A depth camera looks out through the lit belt round a robot's waist. It needs a window that guests take for an ornament.

The window lies on the flat floor of a hollow. Datum: the floor's middle, x across, z up. The floor is an eight-sided figure with corners at (±11.1, ±19.6) and (±45.6, ±9.5) mm, rounded by 6.6 mm at top and bottom and 3.6 mm at the ends. A 1 mm radius at the foot of the flaring sides takes up the outer 0.55 mm. An opening behind leaves a ledge about 3 mm wide all round.

The camera's three lenses stand 20 mm apart, 7 mm behind the floor and 6.5 mm above the middle. They look 40 degrees down, see 68 x 45 degrees and work in infrared. Staff put fingers into the hollow to free a jammed door, and cleaners wipe it daily. 600 a year.

The camera measures depth, so the window must bend its view evenly. That asks for a flat pane of constant thickness, without ribs or lettering. I cut it by laser from 2 mm smoked acrylic that passes infrared. The tint hides the lenses, and flat sheet needs no mould. The laser leaves the edge in tension, and there an alcohol cleaner would soon craze it. So I have the cut panes annealed before they are fitted: two hours at 80 °C, with the masking film off, then slow cooling. A year's 600 panes cover about 2 m² of oven shelf, so a few batches do.

The outline follows the hollow's floor, 0.6 mm inside it: 90 mm wide and 38 mm high. That gap clears the radius at the foot of the sides, so the pane lies flat instead of riding up on it. The pane overlaps the opening by 2.5 mm all round, which is the width left for tape.

The eight corners are rounded, 6 mm at top and bottom and 3 mm at the ends, so no sharp point meets a finger. There are no holes: screws would show, and would stand close to the view.

The part in CadQuery (millimetres):

```python
"""Buckle: the window. Its origin is the middle of its back; x runs across, y up (the brief's z) and z out of the hollow."""

import cadquery as cq

BELT_Z = 642.5
BUCKLE = [(11, BELT_Z - 19, 6), (45, BELT_Z - 9, 3), (45, BELT_Z + 9, 3), (11, BELT_Z + 19, 6)]
WINDOW_T = 2  # smoked acrylic sheet, cut by laser, then annealed: two hours at 80 °C, cooled slowly


def both_sides(half):
    return [*half, *[(-p[0], *p[1:]) for p in half[::-1]]]


corners = both_sides(BUCKLE)

buckle = (
    cq.Workplane("XY", origin=(0, -BELT_Z, 0))
    .polyline([(x, z) for x, z, _ in corners])
    .close()
    .extrude(WINDOW_T)
)
for x, z, radius in corners:
    corner = cq.selectors.NearestToPointSelector((x, z - BELT_Z, WINDOW_T / 2))
    buckle = buckle.edges(corner).fillet(radius)

result = buckle
```
